The thumb lands on this piece up to 500 times a day: it is the crown of a dispenser's push button and joins the button's outer ring to the push stem. Take the stem's flat top as datum.

- Stem: 9.5 mm across, with a groove 0.2 mm deep centred 4.5 mm below its top.
- Outer ring: top face level with the stem's, 18.2 mm across. Bore 13.3 mm, with an inward bead 0.2 mm high centred 4.5 mm below the top; the bore runs 8.5 mm deep.
- Both joints are assembled once and must hold without glue or screws.
- Thumb load: 30 N downwards, also off centre.
- Wiped with 70% ethanol; 15 to 40 °C.
- Quantity: 20,000 a year.

Thumb force should go straight into the stem, so the crown's flat underside rests on the stem's end and the joints only have to keep the parts together. The crown is 18.2 mm across, flush with the ring, and domed to 2 mm with a rounded edge.

Below it a hub 7.5 mm long fills the gap between stem and ring, just short of the ring's 8.5 mm. It measures 9.42 mm inside and 13.38 mm outside, so each joint has 0.08 mm of interference. On the stem that is 0.08/9.42 = 0.85% strain, which suits PA6. A bead inside snaps into the stem's groove, and a groove outside takes the ring's bead.

It is injection moulded. Two splits form the outer groove and draw back first; the hub can then spread while its inner bead strips off the core.

The model, in CadQuery:

```python
"""Button insert. The dark crown of the button; its hub is pressed into the button and onto the stem."""

import math

import cadquery as cq

PRESS = 0.08
BUTTON_H = 8.5
BUTTON_R = 9.1
BUTTON_BORE = 13.3
STEM_D = 9.5
BEAD, BEAD_DROP = 0.2, 4.5  # beads that keep the button's press fits on

# The crown: a shallow dome, level at the axis, with a rounded rim
dome_x = BUTTON_R - 0.6
dome_r = (dome_x**2 + 0.6**2) / (2 * 0.6)
dome_mid = (dome_x / 2, 2 - dome_r + math.sqrt(dome_r**2 - (dome_x / 2) ** 2))

crown = (
    cq.Workplane("XZ")
    .moveTo(0, 2)
    .threePointArc(dome_mid, (dome_x, 1.4))
    .tangentArcPoint((BUTTON_R, 0.7), relative=False)
    .lineTo(BUTTON_R, 0)
    .lineTo(0, 0)
    .close()
    .revolve(360, (0, 0, 0), (0, 1, 0))
)

# The hub: a groove outside for the button's bead, a bead inside for the stem
r_in = (STEM_D - PRESS) / 2
r_out = (BUTTON_BORE + PRESS) / 2

hub = (
    cq.Workplane("XZ")
    .polyline(
        [
            (r_in, 0),
            (r_out, 0),
            (r_out, -BEAD_DROP + 0.6),
            (r_out - BEAD, -BEAD_DROP),
            (r_out, -BEAD_DROP - 0.6),
            (r_out, 1 - BUTTON_H),
            (r_in, 1 - BUTTON_H),
            (r_in, -BEAD_DROP - 0.6),
            (r_in - BEAD, -BEAD_DROP),
            (r_in, -BEAD_DROP + 0.6),
        ]
    )
    .close()
    .revolve(360, (0, 0, 0), (0, 1, 0))
    .edges("<Z")
    .chamfer(0.3)
)

result = crown.union(hub)
```
